- Carries the right side of sliding server gear in a dry hall.
- Datum: x outward from the uprights' face, y rearward, z up from the level's floor. Next level: z = 48 mm.
- Uprights: 2 mm sheet, from y = 49 and 595.5. Slots 12.5 x 15 mm, rear ends at y = 128 and 697, lower edges at z = 22.5. Rear window: y = 630.5 to 678.5, z = 9 to 39.
- Gear: side at x = -3 ± 1. Latch catches at y = -1, through 18 x 14 mm at z = 22.35; rear face 787.5 mm behind. Rear tongue needs 4.5 x 16 mm at x = -7, z = 22.35.
- Spring leaf, 0.8 mm thick: seat at x = 0, 3 mm rivet at y = 580, z = 24. Its arm, 14 mm high with an 11.1 mm waist at y = 605, swings inward; its 17 mm tab pushes outward at y = 660. Its two ears, 23 mm across and 3 mm long, stop the swing on the web's outer face at y = 648.4.
- Load: 400 N down, even at the front end.
- 50,000 a year.

The rail has to hang in two slots, carry 400 N and leave the gear its 1 mm of side room. One piece of 2 mm S355MC sheet does it, stamped from coil, formed and zinc plated.

The web lies on the uprights and the ledge reaches 18 mm in from its outer face. Two tongues cut from the web point rearward, 14 mm high for the 15 mm slots, with 2.3 mm throats for the 2 mm sheet. Their 1 mm bend radius leaves a flat to meet each slot's end.

A pad embossed 2 mm outward sinks the spring leaf's tail and rivet below the web's inner face. Behind it, an opening 18.5 mm high lets the arm swing. Two nibs keep the leaf from turning on its single rivet, and two slanted lugs seat its tab.

The front flares at 45 degrees to guide the gear. The rear end is bent inward as a stop, 789 mm behind the latch window's front edge, which leaves 1.5 mm of play.

The model, in CadQuery:

```python
"""Right rail."""

import cadquery as cq
from math import copysign, cos, radians, sin, tan

T, R = 2, 2  # sheet, and the inside radius of its bends
BEND = R + T
CORNER, GAP, GAP_END = 1, 2, 0.9  # small corners; width and end radius of the reliefs
HEIGHT = 44.7  # one open rack unit of 48, less its gap
MID = HEIGHT / 2
FLARE, FLARE_ANGLE, FLARE_CORNER = 5.5, 45, 4  # funnels the gear in
WINDOW_Y, WINDOW_L, WINDOW_H = -1, 18, 14
GEAR_DEPTH, GEAR_PLAY = 787.5, 1.5  # open rack gear, from its latch to the rear stop
STOP_Y = WINDOW_Y + GEAR_DEPTH + GEAR_PLAY
STOP_W, REAR_CORNER = 12, 4
SLOT_X, SLOT_W, SLOT_H = -7, 4.5, 16  # in the rear stop
LEDGE_W, LEDGE_REAR_W, LEDGE_STEP, LEDGE_CORNER = 18, 10, 713, 5  # carries open rack gear, 537 wide
FOLD_FROM, FOLD_TO = T / 2, STOP_Y - R - T / 2  # the ledge's bend ends clear of flare and stop
LEDGE_FRONT = FOLD_FROM - BEND  # a short lip, since half-drawn gear stands on it
UPRIGHT, THROAT_PLAY = 2, 0.3  # the rack's sheet in a hook's throat
HOOKS = [125, 694]  # roots of the front and the rear hook
HOOK_SILL, HOOK_H = 22.5, 14  # both bear on their lower edge at one height, low enough to leave a strong strip above
HOOK_L, HOOK_OPENING, HOOK_TAPER, HOOK_CORNER = 12, 17.5, 2, 1.5
HOOK_R = 1  # the square shoulder is restruck to half a thickness, which S355MC bears
HOOK_LEAN, THROAT_L, HOOK_LEAD, HOOK_TIP = 15, 1, 25, 3.5  # the tongue leans in to its throat, and its tip leads the upright in
HOOK_Z, HOOK_SEAT = HOOK_SILL + HOOK_H / 2, HOOK_R + T
LATCH_Z = 24
PAD_Y, PAD_L, PAD_H, PAD_OUT, PAD_DRAFT, PAD_CORNER = 569, 22, 17, 2, 45, 3  # sinks leaf and rivet out of the gear's way
BAY_Y, BAY_END, BAY_H = 588, 677.5, 18.5  # the leaf's opening; its round end is long enough for a fingertip behind the tab
NIB_Y, NIB_L, NIB_H = 605, 4, 3.5  # two nibs keep the leaf from turning on its rivet
LUG_Y, LUG_END, LUG_ROOT, LUGS_APART, LUG_ANGLE = 655, 662, 13.5, 14, 35  # two lugs seat the finger tab
GATE_Y = 651  # the leaf's ears go in through the reliefs ahead of the lugs
RIVET_Y = 580
RIVET_HOLE = 3.1


def slope(step, angle, t, r):
    """The flat between two opposite bends that together step so far aside."""
    return (step - (2 * r + t) * (1 - cos(radians(angle)))) / sin(radians(angle))


TONGUE = slope(HOOK_R - THROAT_PLAY, HOOK_LEAN, T, HOOK_R)
HOOK = [(T, -90), (UPRIGHT - HOOK_R, 90 + HOOK_LEAN), (TONGUE, -HOOK_LEAN), (THROAT_L, -HOOK_LEAD), (HOOK_TIP, 0)]


def notch(edge, floor, length):
    """Corners of a nib."""
    front, rear, run = NIB_Y - length / 2, NIB_Y + length / 2, edge - floor
    return [(front - run, edge, CORNER), (front, floor, CORNER), (rear, floor, CORNER), (rear + run, edge, CORNER)]


def both_sides(half):
    """Corners (along, across, radius) of a symmetric outline, from those of its upper half."""
    return [(u, -v, r) for u, v, r in half] + half[::-1]


def hook_opening(tongue):
    """The opening round a hook's tongue, from its root."""
    edge = HOOK_H / 2 + GAP
    return both_sides([*tongue, (-T / 2, HOOK_H / 2, GAP_END), (-T / 2, edge, GAP_END), (HOOK_SEAT + BEND, edge, R), (HOOK_OPENING, edge - HOOK_TAPER, R)])


def bay(lug):
    """The leaf's opening, with lugs that end so far from its middle line."""
    edge, relief = BAY_H / 2, LUG_ROOT + T / 2
    return both_sides([(BAY_Y, edge, CORNER), *notch(edge, edge - NIB_H, NIB_L), (GATE_Y, edge, CORNER),
                       (GATE_Y, relief, R), (LUG_Y, relief, GAP_END), (LUG_Y, lug, 0),
                       (LUG_END, lug, 0), (LUG_END, relief, GAP_END), (LUG_END + GAP, relief, R), (BAY_END, relief / 2, edge)])


def outline(corners):
    """A flat shape from its corners (u, v, radius)."""
    sketch = cq.Sketch().polygon([corner[:2] for corner in corners + corners[:1]])
    for u, v, radius in corners:
        if radius:
            sketch = sketch.reset().vertices(cq.selectors.NearestToPointSelector((u, v, 0))).fillet(radius)
    return sketch.reset()


def rounded(length, height, radius):
    """A rectangle with round corners."""
    return cq.Sketch().rect(length, height).vertices().fillet(radius).reset()


def across(sketch, reach, y=0, z=0):
    """A side view of the rail, extruded so far to both sides."""
    return cq.Workplane("YZ", origin=(-reach, y, z)).placeSketch(sketch).extrude(2 * reach)


def section(workplane, point, heading, legs, t=T, r=R):
    """Bent sheet in section; its middle line starts at the point."""
    x, y = point
    path = [(x, y, radians(heading))]
    for flat, turn in legs:
        angle = radians(heading)
        x, y = x + flat * cos(angle), y + flat * sin(angle)
        path.append((x, y, angle))
        if turn:
            bend = copysign(r + t / 2, turn)
            u, v = x - bend * sin(angle), y + bend * cos(angle)
            for angle in (radians(heading + turn / 2), radians(heading + turn)):
                x, y = u + bend * sin(angle), v - bend * cos(angle)
                path.append((x, y, angle))
            heading += turn

    left = [(x - t / 2 * sin(a), y + t / 2 * cos(a)) for x, y, a in path]
    right = [(x + t / 2 * sin(a), y - t / 2 * cos(a)) for x, y, a in reversed(path)]

    def face(sheet, points):
        """One face of the sheet: a flat, then bends and flats in turn."""
        sheet = sheet.lineTo(*points[1])
        for middle, end, flat in zip(points[2::3], points[3::3], points[4::3]):
            sheet = sheet.threePointArc(middle, end).lineTo(*flat)
        return sheet

    sheet = face(workplane.moveTo(*left[0]), left)
    return face(sheet.lineTo(*right[0]), right).close()


def hook():
    """Its shoulder meets the end of the upright's slot squarely; its tongue tapers to find that slot."""
    tongue = section(cq.Workplane(origin=(0, 0, -HOOK_H / 2)), (-T / 2, -T), 90, HOOK, r=HOOK_R).extrude(HOOK_H)
    side = both_sides([(-T, HOOK_H / 2, 0), (HOOK_SEAT + HOOK_R, HOOK_H / 2, 0), (HOOK_L, HOOK_H / 2 - HOOK_TAPER, HOOK_CORNER)])
    return tongue.intersect(across(outline(side), HOOK_H))


def pad(grow):
    """The emboss: its hollow side, or with grow = T its raised side."""
    wider = grow * tan(radians(90 - PAD_DRAFT) / 2)
    return (
        cq.Workplane("YZ", origin=(grow - T, PAD_Y + PAD_L / 2, LATCH_Z))
        .placeSketch(rounded(PAD_L + 2 * wider, PAD_H + 2 * wider, PAD_CORNER + wider))
        .extrude(PAD_OUT, taper=PAD_DRAFT)
    )


# Web, with the rear stop and the flared mouth.
rail = section(
    cq.Workplane(origin=(0, 0, BEND)),
    (-STOP_W, STOP_Y + T / 2), 0, [(STOP_W - BEND, -90), (STOP_Y - R, FLARE_ANGLE), (FLARE, 0)],
).extrude(HEIGHT - BEND)
front = rail.val().BoundingBox().ymin
web = outline([(front, BEND, FLARE_CORNER), (STOP_Y + BEND, BEND, 0), (STOP_Y + BEND, HEIGHT, 0), (front, HEIGHT, FLARE_CORNER)])
rail = rail.intersect(across(web, LEDGE_W))
rail = rail.edges("|Y").edges("<X").fillet(REAR_CORNER)
rail = rail.cut(
    cq.Workplane("XZ", origin=(SLOT_X, STOP_Y, MID)).placeSketch(rounded(SLOT_W, SLOT_H, CORNER)).extrude(-T)
)

# Ledge and its bend.
fold = (
    cq.Workplane("XZ", origin=(-BEND, FOLD_FROM, BEND))
    .circle(BEND)
    .circle(R)
    .extrude(FOLD_FROM - FOLD_TO)
    .intersect(cq.Workplane(origin=(-BEND, FOLD_FROM, 0)).box(BEND, FOLD_TO - FOLD_FROM, BEND, centered=False))
)
ledge = cq.Workplane().placeSketch(
    outline([(-BEND, LEDGE_FRONT, R), (-BEND, FOLD_TO, 0), (-LEDGE_REAR_W, FOLD_TO, REAR_CORNER),
             (-LEDGE_REAR_W, LEDGE_STEP + LEDGE_W - LEDGE_REAR_W, R), (-LEDGE_W, LEDGE_STEP, R), (-LEDGE_W, LEDGE_FRONT, LEDGE_CORNER)])
).extrude(T)
rail = rail.union(fold).union(ledge)

# Pad for the leaf's tail.
rail = rail.union(pad(T)).cut(pad(0))

# Latch window, rivet hole, and the openings for leaf and hooks.
rail = (
    rail.cut(across(rounded(WINDOW_L, WINDOW_H, CORNER), FLARE, WINDOW_Y + WINDOW_L / 2, MID))
    .cut(across(cq.Sketch().circle(RIVET_HOLE / 2), FLARE, RIVET_Y, LATCH_Z))
    .cut(across(outline(bay(LUG_ROOT)), FLARE, 0, LATCH_Z))
)
for y in HOOKS:
    rail = rail.cut(across(outline(hook_opening([(0, HOOK_H / 2, 0)])), FLARE, y, HOOK_Z))

# Hooks.
for y in HOOKS:
    rail = rail.union(hook().translate((0, y, HOOK_Z)))

# Lugs.
lug = (
    section(
        cq.Workplane("XZ", origin=(0, LUG_Y, LATCH_Z)),
        (-T / 2, LUG_ROOT + T), -90, [(T, LUG_ANGLE), (LUG_ROOT - BEND, 0)],
    )
    .extrude(LUG_Y - LUG_END)
    .cut(cq.Workplane(origin=(0, LUG_Y, LATCH_Z)).box(HEIGHT, HEIGHT, LUGS_APART))
)
rail = rail.union(lug).union(lug.mirror("XY", (0, 0, LATCH_Z)))

result = rail
```
